In a vacuum gate valve, a swinging lever pushes the gate's carriage through a linkage with a pin at each end. Each pin turns in an eye that needs a bearing surface.

- Eye: 304L, 10 mm thick, bored 14 mm. The bearing surface must stay fixed in it.
- Pin: 17-4PH steel, 9.95 mm.
- A flat washer, 10.3 mm inside and 19 mm outside, lies on each face of the eye. The fork around them leaves only 0.4 mm of side play in all.
- Load: 1.8 kN across the pin as the gate locks.
- Motion: up to 132° to and fro each cycle, 80,000 cycles between services.
- Surroundings: 1e-9 mbar, a bake at 150 °C, and only a little vacuum grease.
- Quantity: 240 a year.

A steel pin that turns in a stainless eye would gall in vacuum, where worn oxide doesn't grow back. A bronze sleeve keeps the two apart. CuAl10 has no zinc, which would evaporate in the bake and coat the chamber.

The pressure is modest: 1,800 N / (10 x 10 mm) = 18 MPa. The eye's own thickness is therefore long enough, and no collar is needed. At 10 mm the bush ends flush with both faces, so the washers lie flat on bush and eye together and the 0.4 mm of side play is kept.

The outside is turned to 14.04 mm for a press fit in the 14 mm eye, so the pin turns in the bush and the bush doesn't turn in the eye. Both ends taper by 0.4 mm in radius over 0.8 mm. That starts the bush straight, and it can go in either way round. The wall is 2 mm.

The part in CadQuery (millimetres):

```python
"""Pivot bush. One is pressed into the eye at the lever's tip, and one into the eye on the gate's carriage."""

import cadquery as cq

PRESS = 0.02
PIN_D = 10
LEVER_T = 10
BUSH_D = 14

r, end = BUSH_D / 2 + PRESS, LEVER_T / 2

# closed outline of (radius, z), revolved about Z
result = (
    cq.Workplane("XZ")
    .polyline([(PIN_D / 2, -end), (r - 0.4, -end), (r, 0.8 - end), (r, end - 0.8), (r - 0.4, end), (PIN_D / 2, end)])
    .close()
    .revolve(360, (0, 0, 0), (0, 1, 0))
)
```
